- Shows a team's number through a window in a robot's side, and covers the controller behind. It should lift out by hand, upward, to reach the plugs.
- Datum: middle of the side, heights from the floor.
- Window in the outer plate: six-sided, with corners at (±83.5, 85), (±103, 138) and (±83.5, 190.5). The plate's top edge is at 198.5.
- Behind the plate is a gap of 3.6 mm, then the controller's frame.
- Four round posts, 9 mm across, cross the gap at (±103, 123) and (±87.5, 81).
- Load: its own weight, and knocks from light balls.
- Two a year, one for each side.

It has to drop into a 3.6 mm gap and stay there without a fastener. I make it 3 mm thick, which leaves 0.3 mm on each face, and let gravity hold it.

The outline follows the window and reaches past it all round. At mid-height it widens into two shoulders, hollowed for the 9 mm posts at (±103, 123). The panel sits on those, which sets its height and centres it. Hollows of the posts' own 9 mm would have no play: they would reach just below the posts' middles, where the panel would be 197.1 mm wide and the posts leave 197 mm, so a print could jam there. I cut all four hollows 10 mm across. The panel is then 196.4 mm wide below the upper posts' middles, which gives nearly 0.3 mm a side, and it sits 0.5 mm lower than its drawn heights.

The top is drawn up to 207 mm and so sits at 206.5 mm, above the outer plate. There a lip stands out 3 mm over the plate's edge and gives the fingers something to pull.

The face stays plain, for the number's lettering to go on afterwards. It is printed in coloured PETG, lying on its back. The lip tapers as it rises, so it needs no support. With so little load, three walls and a light infill are enough.

CAD program (build123d, mm):

```python
"""Number panel. Drops in behind the outer plate and lies on the holder's posts; the team's number is lettering, and left off.

Drawn lying on its back: x runs from the middle of the side, y is the height from the floor, and z points outward from the panel's back.
"""

from build123d import *

HOLDER_POSTS = [(103, 123), (87.5, 81)]
PANEL_T = 3
HOLDER_POST_D = 9


def flipped(points):
    return [(-p[0], *p[1:]) for p in points]


def both(points):
    return [*points, *flipped(points)]


def outline(points, radius=0):
    """A polygon with rounded corners; a third number in a point is that corner's own radius."""
    with BuildSketch() as sketch:
        ring = points if sum(a[0] * b[1] - a[1] * b[0] for a, b in zip(points, [*points[1:], points[0]])) > 0 else points[::-1]
        Polygon(*[p[:2] for p in ring], align=None)
        for point in ring:
            if r := point[2] if len(point) > 2 else radius:
                fillet(sketch.vertices().sort_by_distance((*point[:2], 0))[0], r)
    return sketch.sketch


def holes(points, diameter):
    with BuildSketch() as sketch:
        with Locations(*points):
            Circle(diameter / 2)
    return sketch.sketch


lip, reach = 207, 89
half = [(79, 83, 2), (83.8, 83.3), (98.4, 122), (100.5, 126.6), (104.5, 127.5), (106, 138, 3), (reach, lip)]
with BuildPart() as panel:
    extrude(outline([*half, *flipped(half)[::-1]]), PANEL_T)
    with BuildSketch(Plane.YZ):
        Polygon((lip, PANEL_T), (lip, PANEL_T + 3), (lip - 2, PANEL_T + 3), (lip - 6, PANEL_T), align=None)
    extrude(amount=reach, both=True)
    extrude(holes(both(HOLDER_POSTS), HOLDER_POST_D + 1), PANEL_T, mode=Mode.SUBTRACT)  # with play, so that a print lifts out past the posts

result = panel.part
```
